Customers clamp workpieces to our granite measuring table with M8 studs. Granite will not hold a thread, so design the threaded piece that we glue into it.

Datum is the table's lapped top. Each hole is drilled straight down, 16.2 mm in diameter and 55.3 mm deep, with a flat floor. Nothing may stand above the top, or it would scratch parts and lift them.

- Pull on the stud: up to 3 kN, straight up.
- Users will sometimes drive in a stud that is too long. It must never push against the stone and jack your part out.
- The table is wiped with alcohol and sees damp hands and traces of coolant.

There are 15 holes in a table and we build 200 tables a year, so 3000 pieces.

A 3 kN pull has to pass from an M8 thread through glue into stone. The insert is turned from stainless 303, which cuts freely and withstands wiping and damp.

It is 16 mm in diameter, leaving 0.1 mm of glue all round, and 55 mm long, so its top lies 0.3 mm below the table. The plain glued surface is about 2240 mm², which puts 1.3 MPa in the glue. Three grooves, 3 mm wide and 1 mm deep, fill with glue and key the insert mechanically.

The thread is 20 mm long in a blind hole 24 mm deep. The solid 31 mm below stops a long stud inside the insert, so it cannot reach the stone. The grooves all lie in that solid length and do not thin the wall round the thread. Small chamfers at both ends ease it into the hole.

The model, in CadQuery:

```python
"""Table insert. z = 0 is its lower end, on the hole's floor, 55.3 below the table's top; z points up."""

import cadquery as cq

INSERT_D = 16
INSERT_L = 55
INSERT_THREAD, INSERT_CORE = 20, (6.8, 24)  # blind, so that no stud jacks the insert off the stone
INSERT_GROOVES, INSERT_GROOVE_D, INSERT_GROOVE_W = (6, 15, 24), 14, 3  # they key it into the glue

body = (
    cq.Workplane("XY")
    .circle(INSERT_D / 2)
    .extrude(INSERT_L)
    .faces("<Z")
    .chamfer(1)
    .faces(">Z")
    .chamfer(0.5)
)

for z in INSERT_GROOVES:
    groove = (
        cq.Workplane("XY", origin=(0, 0, z))
        .circle(INSERT_D)
        .circle(INSERT_GROOVE_D / 2)
        .extrude(INSERT_GROOVE_W)
    )
    body = body.cut(groove)

result = (
    body.faces(">Z")
    .workplane(origin=(0, 0, INSERT_L))
    .cboreHole(INSERT_CORE[0], 8, INSERT_THREAD, INSERT_CORE[1])  # M8 x 1.25
)
```
